The front plate of an 11 kV switch's spring drive bears the two shafts' front ends and holds the stops that limit their travel.

- Datum: the switch shaft's axis, seen from the front; x right, z up, in mm.
- Switch shaft: 15.9 across, at (0, 0). Operating shaft: 22.9 across, at (90, 0).
- Three pillars carry the plate, with M8 threads at (-148, -130), (148, -130) and (0, 180). It comes off for assembly.
- A 12 stop pin at (0, -34) points rearward and ends the switch shaft's throw.
- Two 12 stop pins at (42, -14) and (138, -14) point forward and stop an arm on the operating shaft. A forced lever puts 300 N m on that arm.
- A sliding selector, 28 wide and 8 thick, hangs on two M8 shoulder screws at (90, 102) and (90, 165). Its tip, at (90, 53), stops the same arm at open, under the same 300 N m.
- A 106 disc on the switch shaft turns 0.2 behind the plate, and the arm turns 0.2 in front of it.
- A 12 gauge stem passes at (0, 102).
- Three drives per substation, 900 a year.

What matters here is the distance between holes: shafts and stops must agree, or the switch halts short of its contacts. The plate is laser-cut from 6 mm S235, and both bearings and the five pin holes are then reamed in one jig.

The bearings are 16 and 23 mm, each 0.1 mm larger than its shaft. The pillar holes are 9 mm for M8 screws, so the plate can settle on the two shafts before it is tightened.

A forced lever puts 300 N m / 48 mm = 6.25 kN on one pin, a mean of 6,250 / (12 x 4) = 130 MPa on the 4 mm of bore that the weld's chamfer leaves. The force acts about 5 mm in front of the plate and tries to tilt the pin, so the pins are welded in, which S235 allows; this is to be tested. The weld must not stand proud: the arm turns 0.2 mm in front of the plate, and the switch shaft's disc 0.2 mm behind it, over the pin at (42, -14). A plain hole would leave no room for a weld, so each pin hole has a 2 mm chamfer at its pin's flush end, filled with weld and ground flush.

The selector's screws go into threads in the plate, so no nuts stand behind it among the moving cams. Alone, they would be too weak for a lever forced at open. The arm then pushes the selector's tip with 300 N m / 53 mm = 5.7 kN, and the lower screw would take 5.7 x 112 / 63 = 10.1 kN. Acting 4 mm in front of the plate, this would bend the M8 thread with 40 N m, or about 1,300 MPa, and even a 12.9 screw yields at 1,100 MPa. So two more 12 mm pins at (69.9, 92) and (110.1, 92), pointing forward, reamed and welded like the others, hold the selector's sides. The loaded one takes 5.7 x 112 / 73 = 8.7 kN, a mean of 8,700 / (12 x 4) = 181 MPa in its hole, where S235 yields at 235 MPa; its weld is to be tested too. The upper screw takes 8.7 - 5.7 = 3.0 kN, or about 390 MPa in its thread. The pins clear the selector by 0.1 mm a side, and so do the screws in its slots, so the lower screw could still take the load first. The selector's designer is therefore asked to widen its lower slot from 10.2 to 11 mm. A 14 mm hole clears the gauge's stem. The outline, 320 x 390 mm, leaves 12 mm from the lower pillar screws' centres to the side edges.

The part in CadQuery (millimetres):

```python
"""Drive front plate."""

import cadquery as cq


def grid(us, vs):
    return [(u, v) for u in us for v in vs]


def row(count, pitch, middle=0):
    return [middle + (k - (count - 1) / 2) * pitch for k in range(count)]


CLEAR = {4: 4.5, 5: 5.5, 6: 6.6, 8: 9, 10: 11, 12: 13.5, 16: 17.5}
SPINDLE_HOLE = 16
MODULE = 3
WHEEL_TEETH = 36
PINION_TEETH = 24
PINION_X = MODULE * (WHEEL_TEETH + PINION_TEETH) / 2
PLATE_T = 6
PILLARS = [(-148, -130), (148, -130), (0, 180)]
STOP_PIN_R = 34
STOP_PIN = 12
PINION_JOURNAL = 22.9
ARM_W = 16
ARM_STOP_X = 48
ARM_STOPS = grid(row(2, 2 * ARM_STOP_X, PINION_X), [-(ARM_W + STOP_PIN) / 2])
SELECTOR_SCREW_ZS = (102, 165)
SELECTOR_W = 28
SELECTOR_PINS = grid(row(2, SELECTOR_W + STOP_PIN + 0.2, PINION_X), [92])  # 0.1 clear of its sides
WELD_CHAMFER = 2  # at each pin's flush end, filled with weld and ground flush
MANOMETER_Z = 102
MANOMETER_STEM = 12


def drive_plate(shaft):
    return (
        cq.Workplane("XZ")
        .pushPoints([(0, 45)])
        .rect(320, 390)
        .extrude(-PLATE_T)
        .edges("|Y")
        .fillet(10)
        .pushPoints([(0, 0)])
        .hole(shaft)
        .pushPoints([(PINION_X, 0)])
        .hole(PINION_JOURNAL + 0.1)
        .pushPoints([(0, MANOMETER_Z)])
        .hole(MANOMETER_STEM + 2)
    )


result = (
    drive_plate(SPINDLE_HOLE)
    .pushPoints(PILLARS)
    .hole(CLEAR[8])
    .pushPoints(grid([PINION_X], SELECTOR_SCREW_ZS))
    .hole(8)
    .pushPoints([(0, -STOP_PIN_R)])  # this pin is flush at the front
    .cskHole(STOP_PIN, STOP_PIN + 2 * WELD_CHAMFER, 90)
    .copyWorkplane(cq.Workplane("ZX", origin=(0, PLATE_T, 0)))  # the others are flush at the rear
    .pushPoints([(z, x) for x, z in ARM_STOPS + SELECTOR_PINS])
    .cskHole(STOP_PIN, STOP_PIN + 2 * WELD_CHAMFER, 90)
)
```
